Background: a servo motor's rotor is balanced by drilling metal away at both ends of its core. One ring at each end provides that metal, and keeps the magnets from creeping out.
- It sits on a shaft of 36 mm, against the end of the core. At the front end a shoulder on the shaft, 40 mm across, leaves 5 mm for it.
- The magnets are rings of 64 mm bore and 72 mm outside, level with the core's end.
- The stator's bore is 74 mm.
- It must not lead the magnets' field across their ends.
- It turns at 3,000 rpm and stays tight on the steel shaft from 20 to 100 °C without other fixing.
- 24,000 a year.

Keeping the field out asks for a non-magnetic metal, and aluminium 6061 is easy to turn from tube and to drill. It grows more than the shaft, though: 36 x 11e-6 x 80 = 0.03 mm at 100 °C. The bore is therefore 0.08 under the shaft, at 35.92, and about 0.05 mm of grip is left when hot. The ring is warmed to go on.

The outside is 70 mm. That covers 3 mm of the magnets' 4 mm wall and stays 2 mm inside the stator's bore. The thickness fills the 5 mm at the shoulder, so the same ring serves both ends. Each weighs about 38 g, part of which can be drilled away. Chamfers of 0.5 mm lead it onto the shaft.

CAD program (build123d, mm):

```python
"""Balance ring."""

from build123d import *

LEAD_IN = 0.5
CORE_SEAT_D = 36
BALANCE_D, BALANCE_THICK, BALANCE_GRIP = 70, 5, 0.08  # shrunk on; still tight at 100 C


def section(*points):
    """Half section for a revolve about z, from (radius, z) or (radius, z, fillet)."""
    with BuildSketch() as sketch:
        Polygon(*[p[:2] for p in points], align=None)
        for p in points:
            if len(p) > 2:
                fillet(sketch.vertices().sort_by_distance((p[0], p[1], 0))[0], p[2])
    return Plane.XZ * sketch.sketch


def ring_section(bore, outside, z0, z1, edge=0.0):
    a, b = bore / 2, outside / 2
    if not edge:
        return section((a, z0), (b, z0), (b, z1), (a, z1))
    return section((a + edge, z0), (b - edge, z0), (b, z0 + edge), (b, z1 - edge), (b - edge, z1), (a + edge, z1), (a, z1 - edge), (a, z0 + edge))


bore = CORE_SEAT_D - BALANCE_GRIP
outside = BALANCE_D
thick = BALANCE_THICK
edge = LEAD_IN

with BuildPart() as part:
    revolve(ring_section(bore, outside, 0, thick, edge), Axis.Z)

result = part.part
```
